The body of a robot's upper arm holds two drives at right angles. Forty a year, for indoor use.

Datum: shoulder centre, y to the rear, z up.

- Above: a 98 mm ring ends at z −89.5, with six M4 screws on an 86 mm circle, the first on x.
- Twist drive: 74 mm across, enters from above, board from z −148 to −150, plugs below it.
- Elbow drive: 74 mm across, along x at z −197; its output, 56 mm across, faces +x at x 42.5; six M3 screws on 66.5 mm. Cranks turn beyond x ±42.5.
- Elbow side plates lie on x ±36, with M4 screws at (y, z): (50.5, −160), (50.5, −178), (50.5, −196), (50.5, −214), (43, −229), (31, −239).
- The forearm's head sweeps 37 mm about y 6, z −295.

Cables run from the twist drive's plugs to the elbow drive's −x end, and on downward. Peak bending is 229 N m. A thin trim panel is let into the front.

Two bores at right angles in one block keep the drives square to each other, so I mill it from 7075-T6. One bore is open at the top, the other at the side.

The upper tube is 98 mm across. Its M4 threads then have about 4 mm of metal on each side, between the 74.1 mm bore and the outside. Round the elbow drive the wall is 6 mm.

The bores pass within 1.5 mm of each other, which keeps the arm short. Load must go round that spot, so a solid block stands behind and a 44 mm wide tongue in front. The tongue has about 450 mm² and lies some 80 mm from the block's middle: 229,000 / 80 / 450 = 6 MPa.

The block is 72 mm wide, which gives the side plates their faces and deep threads. It ends at z −246, 12 mm above the forearm's sweep.

Milled slots of 18 and 16 mm lead the cables past the elbow drive.

Right under the upper tube, at z −150, are six inner corners where three faces meet, and no cutter can leave those sharp on all three edges. They have a radius of 3.2 mm along x, like the corners where the necks meet the elbow drive's barrel, so a 6 mm cutter from the side mills both. The rounding ends at the tube's outside, and no neighbour reaches into it.

The part in build123d (millimetres):

```python
"""Upper arm housing."""

import math
from dataclasses import dataclass, replace
from build123d import *

LEAD_IN = 0.5  # chamfer on pilots, seats and bores
RING_T = 12
YOKE_FOOT = -73
ARM_R, ARM_RING_H, ARM_STEP = 49, 16, -150
ARM_PANEL, ARM_PANEL_Y = ((23, -98), (13, -144)), -41.5
CRANK_Z = -197
ELBOW_BARREL_R, ELBOW_HALF, ELBOW_BLOCK, ELBOW_BACK, TONGUE_HALF = 43, 42, 36, 57, 22
ELBOW_CHEEK_T = 7
THREAD = {2.5: (0.45, 2.9, 4.5, 5.5, 5.5, 2), 3: (0.5, 3.4, 5.5, 6.5, 6.72, 2.5), 4: (0.7, 4.5, 7, 8, 8.96, 3), 5: (0.8, 5.5, 8.5, 10, 11.2, 4), 6: (1, 6.6, 10, 11, 13.44, 5),
          8: (1.25, 9, 13, 14, 17.92, 6), 10: (1.5, 11, 16, 18, 22.4, 8)}
CAP, FLUSH, BUTTON = "ISO4762", "ISO10642", "ISO7380"
ADD = Mode.ADD
CUT = Mode.SUBTRACT
X, Y, Z = Vector(1, 0, 0), Vector(0, 1, 0), Vector(0, 0, 1)


def polar(r, angle):
    return r * math.cos(math.radians(angle)), r * math.sin(math.radians(angle))


def circle(d, at=(0, 0)):
    return Face(Wire.make_circle(d / 2, Plane(origin=(*at, 0))))


def outline(points):
    """A closed outline through (x, y) or (x, y, corner radius)."""
    face = Face(Wire.make_polygon([(*p[:2], 0) for p in points]))
    for p in points:
        if len(p) > 2 and p[2]:
            face = face.fillet_2d(p[2], [min(face.vertices(), key=lambda v: math.dist((v.X, v.Y), p[:2]))])
    return face if face.normal_at().Z > 0 else -face


def rect(x0, x1, y0, y1, r=0):
    return outline([(x0, y0, r), (x1, y0, r), (x1, y1, r), (x0, y1, r)])


def slot(a, b, width):
    a, b = Vector(*a), Vector(*b)
    u = (b - a).normalized() * width / 2
    n = Vector(-u.Y, u.X)
    return Face(Wire([Edge.make_line(a - n, b - n), Edge.make_three_point_arc(b - n, b + u, b + n), Edge.make_line(b + n, a + n), Edge.make_three_point_arc(a + n, a - u, a - n)]))


def merged(faces, less=()):
    """One sketch of several, less others."""
    sketch = faces[0].fuse(*faces[1:]) if len(faces) > 1 else faces[0]
    sketch = sketch.cut(*less) if less else sketch
    return max(Compound(list(sketch) if isinstance(sketch, list) else [sketch]).clean().faces(), key=lambda f: f.area)


def blended(face, radius, where=lambda x, y: True):
    """Rounds the sketch's sharp corners."""
    def sharp(v):
        ways = [e.tangent_at(0 if (e.position_at(0) - Vector(v)).length < 1e-4 else 1) for e in face.edges() if any((Vector(w) - Vector(v)).length < 1e-4 for w in e.vertices())]
        return len(ways) == 2 and abs(ways[0].dot(ways[1])) < 0.999
    return face.fillet_2d(radius, [v for v in face.vertices() if sharp(v) and where(v.X, v.Y)])


def mirrored(half):
    """The points of an outline that is symmetric about its second axis."""
    return [*half, *((-p[0], *p[1:]) for p in reversed(half) if p[0])]


def across(axis, at):
    """The sketch plane square to an axis: (y, z) for x, (x, z) for y, (x, y) for z."""
    return {"x": Plane.YZ.offset(at), "y": Plane.XZ.offset(-at), "z": Plane.XY.offset(at)}[axis]


def pad(sketch, axis, start, end, mode=ADD):
    """Extrudes a sketch, or several, along an axis."""
    way = {"x": X, "y": Y, "z": Z}[axis] * math.copysign(1, end - start)
    faces = [across(axis, start) * f for f in (sketch if isinstance(sketch, list) else [sketch])]
    extrude(faces, amount=abs(end - start), dir=way, mode=mode)


def pocket(sketch, axis, start, end):
    pad(sketch, axis, start, end, CUT)


def revolved(profile):
    return Solid.revolve(Plane.XZ * outline(profile), 360, Axis.Z)


def turn(profile, at=Location(), mode=ADD):
    """Revolves a profile of (radius, z) about the z axis of a place."""
    add(at * revolved(profile), mode=mode)


def bevelled(profile, corners, size=LEAD_IN):
    """The profile with a chamfer at the corners of those numbers."""
    out = []
    for k, p in enumerate(profile):
        near = profile[k - 1], profile[(k + 1) % len(profile)]
        out += [tuple(a + (b - a) * size / math.dist(p[:2], q[:2]) for a, b in zip(p[:2], q[:2])) for q in near] if k in corners else [p]
    return out


def sleeve(bore, outside, z0, z1):
    return [(bore / 2, z0), (outside / 2, z0), (outside / 2, z1), (bore / 2, z1)]


def spot(point, way, x=None):
    """A place whose z axis points that way."""
    way = Vector(way).normalized()
    return Plane(origin=point, z_dir=way, x_dir=x if x is not None else X if abs(way.X) < 1e-6 else Z.cross(way)).location


def ring_of(pcd, count, z, way=Z, start=0):
    return [spot((*polar(pcd / 2, start + 360 * k / count), z), way) for k in range(count)]


def point(frame, p=(0, 0, 0)):
    return [round(v, 6) for v in (frame * Pos(*p)).position]


@dataclass(frozen=True)
class Bolts:
    """A set of like screws: each stands at a spot and passes grip before its thread takes hold."""
    kind: str
    size: float
    length: float
    grip: float
    spots: list

    @property
    def name(self):
        return {CAP: "Cap screw", FLUSH: "Flush screw", BUTTON: "Button screw"}[self.kind] + f" M{self.size}x{self.length}"

    @property
    def depth(self):
        return math.ceil(self.length + 1.5 * THREAD[self.size][0])

    def seen_from(self, frame):
        return replace(self, spots=[frame.inverse() * s for s in self.spots])

    def placed(self, frame):
        return replace(self, spots=[frame * s for s in self.spots])

    def threads(self):
        return [{"male": False, "d": self.size, "pitch": THREAD[self.size][0], "from": point(s, (0, 0, -self.grip)), "to": point(s, (0, 0, -self.depth))} for s in self.spots]


def holes(spots, profile):
    tool = revolved(profile)
    add([s * tool for s in spots], mode=CUT)


def clear(bolts, sink=0, extra=0.0):
    """Clearance holes, countersunk for flush heads; sink: the counterbore above the head's seat."""
    _, hole, _, bore, cone, _ = THREAD[bolts.size]
    top = [(hole / 2, (hole - cone) / 2), (cone / 2 + sink, sink)] if bolts.kind == FLUSH else [(hole / 2, 0), (bore / 2, 0), (bore / 2, sink)][:3 if sink else 1]
    holes(bolts.spots, [(0, -bolts.grip - extra), (hole / 2, -bolts.grip - extra), *top, (0, sink)])


def tap(bolts, through=0, lead=0.0):
    """Tapped holes: blind, with the drill's run-out, or through a wall of that thickness."""
    pitch, r, top = THREAD[bolts.size][0], bolts.size / 2, lead - bolts.grip
    if through:
        return holes(bolts.spots, sleeve(0, bolts.size, -bolts.grip - through, top))
    core, end = r - pitch / 2, -bolts.depth - 2 * pitch
    holes(bolts.spots, [(0, end), (core, end), (core, -bolts.depth), (r, -bolts.depth), (r, top), (0, top)])


@dataclass(frozen=True)
class Module:
    """A rotary joint module. Its output face is z = 0, and its body lies toward +z."""
    name: str
    reducer: str
    ratio: int
    rated: float  # N m at the output: the less of the reducer's permissible average torque and what the motor gives through it
    peak: float
    torque: float  # N m of the motor
    case_d: float
    case_pcd: float
    case_screw: tuple  # size, count, length
    proud: float  # how far the output stands in front of the case
    gear_end: float
    cup_d: float
    out_d: float
    out_t: float
    out_pcd: float
    out_screw: tuple  # size, count
    pilot: tuple  # diameter, height
    housing_d: float
    rear_pcd: float
    rear_screw: float
    web: float
    stator: tuple  # outside, inside, stack, overhang of the windings
    rotor_bore: float
    bearing: tuple
    tube: tuple  # outside, bore
    brake: tuple  # diameter, length
    grams: tuple  # reducer, motor, brake
    leads: tuple  # the motor's wire, its rated amps, and the width of its slot in the end shield

    stack_z = property(lambda m: m.gear_end + m.web + 1 + m.stator[3])
    stack_end = property(lambda m: m.stack_z + m.stator[2])
    shield_z = property(lambda m: m.stack_end + m.stator[3] + 1)
    shield_end = property(lambda m: m.shield_z + m.web)
    brake_end = property(lambda m: m.shield_end + m.brake[1])
    board_z = property(lambda m: m.brake_end + 7)
    front_bearing_z = property(lambda m: m.gear_end - 4)
    rear_bearing_z = property(lambda m: m.shield_end - 1 - m.bearing[2])
    spigot_z = property(lambda m: m.gear_end - 5)
    nose_d = property(lambda m: m.bearing[0] - 1)
    nose_flats = property(lambda m: round(0.92 * m.nose_d, 1))
    input_span = property(lambda m: (m.out_t + 2, m.spigot_z - 1))
    brake_span = property(lambda m: (m.shield_end + 1.5, m.brake_end + 2.5))
    lead_r = property(lambda m: m.stator[0] / 2 - 3.5 if m.case_d < 80 else m.stator[0] / 2 - 6)
    brake_lead_r = property(lambda m: m.brake[0] / 2 - 2)
    plug_x = property(lambda m: 40 if m.case_d > 100 else m.tube[0] / 2 + 11)
    standoff = property(lambda m: (m.rear_screw, m.board_z - m.shield_end - EAR_T, m.web + EAR_T + 2 * m.rear_screw))


EAR_T = 2
LEG = Module("Leg", "cycloidal reducer, hollow, frame 100, with main bearing and seal", 161, 1000, 2000, 8.2, 150, 167, (8, 8, 20), 1, 60, 122, 128, 24, 106, (10, 8), (80, 4),
             130, 122, 4, 7, (115, 88, 50, 8), 72, (40, 52, 7), (28, 24), (84, 18), (8300, 2150, 620), ("AWG16", 18, 8))
SIZE_20 = Module("Size 20", "strain wave reducer, high-torque cup unit 20, with crossed roller bearing and seal", 160, 64, 120, 0.6, 74, 66.5, (3, 6, 40), 4, 32, 51, 56, 13, 40, (4, 6), (22, 2),
                 74, 66.5, 2.5, 3, (60, 44, 12, 5), 33, (20, 32, 7), (14, 11.5), (44, 6), (600, 210, 60), ("AWG22", 6.5, 5.5))


def case_bolts(m, through=0):
    """From the front: the leg's reducer by its flange, the others through link flange and case into the housing."""
    size, count, length = m.case_screw
    if m is LEG:
        return Bolts(CAP, size, length + (20 if through else 0), 3.5 + through, ring_of(m.case_pcd, count, m.proud + RING_T - 3.5, -Z, 22.5))
    return Bolts(FLUSH, size, length, m.gear_end - 0.5, ring_of(m.case_pcd, count, 0.5, -Z))


def module_seat(m, frame, depth):
    """Cuts a module's room into a link: the bore from behind, the flange's opening and its screw holes."""
    turn([(0, 0), (m.out_d / 2 + 0.5, 0), (m.out_d / 2 + 0.5, m.proud), (m.case_d / 2 + 0.05, m.proud), (m.case_d / 2 + 0.05, depth), (0, depth)], frame, CUT)
    clear(replace(case_bolts(m), grip=m.proud - 0.5).placed(frame))


ELBOW_SEAT = spot((ELBOW_HALF + 0.5, 0, CRANK_Z), -X, -Z)
RING_BOLTS = Bolts(FLUSH, 4, 25, ARM_RING_H, ring_of(86, 6, YOKE_FOOT - 0.5, Z))
ARM_TOP = YOKE_FOOT - 0.5 - ARM_RING_H
CHEEK_SPOTS = [(50.5, -160), (50.5, -178), (50.5, -196), (50.5, -214), (43, -229), (31, -239)]
cheek_bolts = lambda side: Bolts(FLUSH, 4, 16, ELBOW_CHEEK_T, [spot((side * (ELBOW_BLOCK + ELBOW_CHEEK_T), *p), side * X) for p in CHEEK_SPOTS])


def arm_panel_outline(grow):
    (x0, z0), (x1, z1) = ARM_PANEL
    return outline(mirrored([(x0 + grow, z0 + grow, 5), (x1 + grow, z1 - grow, 5)]))


r, bore, low = ELBOW_BARREL_R, SIZE_20.case_d + 0.1, CRANK_Z - 49
barrel, block = circle(2 * r, (0, CRANK_Z)), outline([(0, low), (46, low, 6), (ELBOW_BACK, CRANK_Z - 28, 12), (ELBOW_BACK, ARM_STEP), (0, ARM_STEP)])
with BuildPart() as housing:
    turn(bevelled(sleeve(0, 2 * ARM_R, ARM_STEP, ARM_TOP), (2,)))
    for neck, half in ((rect(-25, 25, CRANK_Z, ARM_STEP), ELBOW_HALF), (rect(-38, 0, CRANK_Z + 15, ARM_STEP), 31)):
        pad(blended(merged([barrel, neck, rect(-45, 45, ARM_STEP, ARM_STEP + 1)]), 3.2, lambda y, z: z > CRANK_Z and 5 < abs(y) < 40), "x", -half, half)  # rounded into the barrel and the tube's underside
    pocket(merged([circle(3 * ARM_R)], [circle(2 * ARM_R)]), "z", ARM_STEP - 3.5, ARM_TOP)  # the rounding ends at the tube's outside
    for front, half in (([circle(2 * r + 4, (0, CRANK_Z)), rect(-r - 2, 0, CRANK_Z, ARM_STEP)], TONGUE_HALF), ([barrel], ELBOW_BLOCK)):
        pad(blended(merged([*front, block]), 3.2, lambda y, z: abs(y) < 1 and low + 1 < z < CRANK_Z), "x", -half, half)
    pocket(circle(bore), "z", ARM_STEP - 8.5, ARM_TOP)
    module_seat(SIZE_20, ELBOW_SEAT, 2 * ELBOW_HALF + 1)
    pocket(slot((0, CRANK_Z), (0, ARM_STEP - 11), 18), "x", -ELBOW_HALF, -24)  # the cables' ways in and out
    pocket(slot((0, CRANK_Z), (0, low - 5), 16), "x", -ELBOW_HALF, -31)
    pocket(arm_panel_outline(0.15), "y", -ARM_R - 1, ARM_PANEL_Y)
    tap(RING_BOLTS)
    for side in (1, -1):
        tap(cheek_bolts(side))

result = housing.part
```
